A setting screw, M16 x 1.5, sticks out of a hydraulic cylinder's cover and is held by a locknut 24 mm across flats. Oil creeps along the thread, so the space round the screw's end can reach 350 bar. We need something that closes this space and comes off by hand tool whenever the screw is reset.

It seats on a soft iron sealing ring, 16 x 22 mm and 1.5 mm thick, lying on the locknut. Depending on the setting, the screw stands 8 to 18.4 mm beyond the ring's outer face. Oily, dusty press shops; the part is outside and gets knocked. Two per pump, so 2,400 a year.

The screw's own thread can hold the cap, so it is a blind nut: turned from 24 mm hexagon bar, which takes the locknut's spanner, and zinc-plated against rust. Free-cutting steel is strong enough and quick to turn.

- The M16 x 1.5 thread is 21 mm deep in a 24 mm hole, so the screw never touches the bottom, even at 18.4 mm.
- The crown is 4 mm thick. As a clamped disc over the 14.5 mm core hole it sees 0.75 × 35 × (7.25 / 4)² = 86 MPa.
- The end face is flat to 23 mm, so it covers the whole 22 mm ring. Even if oil acted out to the ring's edge, the thread would hold 13 kN, with 8 mm engaged at the least.
- Overall length is 28 mm, with the corners chamfered at both ends.

The model, in FreeCAD:

```python
"""Stop cap."""

import FreeCAD as App
import Part
from FreeCAD import Vector
from math import cos, radians, sin

Z = Vector(0, 0, 1)
EDGE = 0.5
STOP_D = 16
CAP_AF = 24
CAP_L = 28


def hexagon(af, start, end):
    """Half section of a hexagon's length, its corners chamfered at 30 degrees."""
    return [
        Vector(af / 2 - EDGE, 0, start),
        Vector(af / 2 + 2.5, 0, start + 1.7),
        Vector(af / 2 + 2.5, 0, end - 1.7),
        Vector(af / 2 - EDGE, 0, end),
    ]


STOP_CAP = hexagon(CAP_AF, 0, CAP_L)
CAP_HOLE = Part.makeCylinder((STOP_D - 1.5) / 2, CAP_L - 4).fuse(
    Part.makeCylinder(STOP_D / 2, CAP_L - 7)
)  # the crown holds delivery pressure

radius = CAP_AF / 2 / cos(radians(30))
corners = [Vector(radius * cos(radians(a)), radius * sin(radians(a)), 0) for a in range(0, 360, 60)]
piece = Part.Face(Part.makePolygon(corners + corners[:1])).extrude(Z * CAP_L)

profile = [Vector(0, 0, 0)] + STOP_CAP + [Vector(0, 0, CAP_L), Vector(0, 0, 0)]
turned = Part.Face(Part.makePolygon(profile)).revolve(Vector(0, 0, 0), Z, 360)

result = piece.common(turned).cut(CAP_HOLE).removeSplitter()
Part.show(result)
```
